Crews take the legs off a drone by hand, often with wet gloves, and this is the part they turn. Each leg is a 20 mm tube ending in a flange 24 mm across and 5 mm thick, above which a tapered plug enters a socket on the aircraft. The flange seats against the socket's mouth; the socket has an M26 x 1.5 outside thread that starts at the mouth and runs 9 mm up from it. The part must hold the flange there, come off without tools and stay on the leg. A hard landing tries to rock the plug in its socket with 10 N m, and 2,000 are needed a year.

A threaded ring with an inward lip does all three jobs: it pulls the flange up, needs only a hand, and can't fall off the tube past the flange.

The thread overlaps the socket's by 8 mm, about five turns. That is slower than a quarter-turn lock, but it draws the flange tight against the socket's mouth and takes up wear there. The tapered plug only guides: it keeps 0.1 mm of clearance all round when the flange is home. Below the thread the lip is 3 mm thick, with a 20.5 mm hole that runs freely on the tube.

If the taper gave no help, 10 N m across the 24 mm flange would pull with about 420 N on one side of the lip. On half of its 122 mm² contact ring that is 7 MPa, easy for PA6-GF30. So the ring is moulded, and the thread is tapped afterwards, which avoids an unscrewing core.

It is 16 mm long and about 33 mm across its twelve rounded ribs, which give wet gloves something to push on.

The part in CadQuery (millimetres):

```python
"""Leg collar."""

from math import radians, tan
import cadquery as cq


def tand(angle):
    return tan(radians(angle))


LOCK_PITCH = 1.5
TUBE_D = 20
SOCKET_MOUTH = -48
SOCKET_THREAD = 26
PLUG_FLANGE = 5


def revolve_profile(profile):
    """Revolves (radius, z) corners about Z."""
    return cq.Workplane("XZ").polyline(profile).close().revolve(360, (0, 0), (0, 1))


def round_boss(d, z0, z1, draft=0):
    """Diameter d at z0, narrowing toward z1 by the draft."""
    return revolve_profile([(0, z0), (d / 2, z0), (d / 2 - abs(z1 - z0) * tand(draft), z1), (0, z1)])


def grip_ribs(body, radius, z0, z1, count):
    rib = round_boss(2.4, z0, z1, draft=1).rotate((0, 0, 0), (0, 0, 1), 180).translate((radius - 0.4, 0, 0))
    for k in range(count):
        body = body.union(rib.rotate((0, 0, 0), (0, 0, 1), 360 * k / count))
    return body


PLUG_SEAT = SOCKET_MOUTH - PLUG_FLANGE
as_moulded = False

core, top, end = (SOCKET_THREAD - LOCK_PITCH) / 2, SOCKET_MOUTH + 8, PLUG_SEAT - 3
collar = (
    revolve_profile([
        (core + 1, top),
        (15.6, top),
        (15.3, end),
        (TUBE_D / 2 + 0.25, end),
        (TUBE_D / 2 + 0.25, PLUG_SEAT),
        (core, PLUG_SEAT),
        (core + 0.15, top - 1),
    ])
    .faces("<Z").edges(cq.selectors.RadiusNthSelector(-1)).fillet(1.5)
    .rotate((0, 0, 0), (0, 0, 1), 15)
)
if not as_moulded:
    collar = collar.cut(round_boss(SOCKET_THREAD, top, SOCKET_MOUTH - 1))
collar = grip_ribs(collar, 15.6, top, end + 3, 12)

result = collar
```
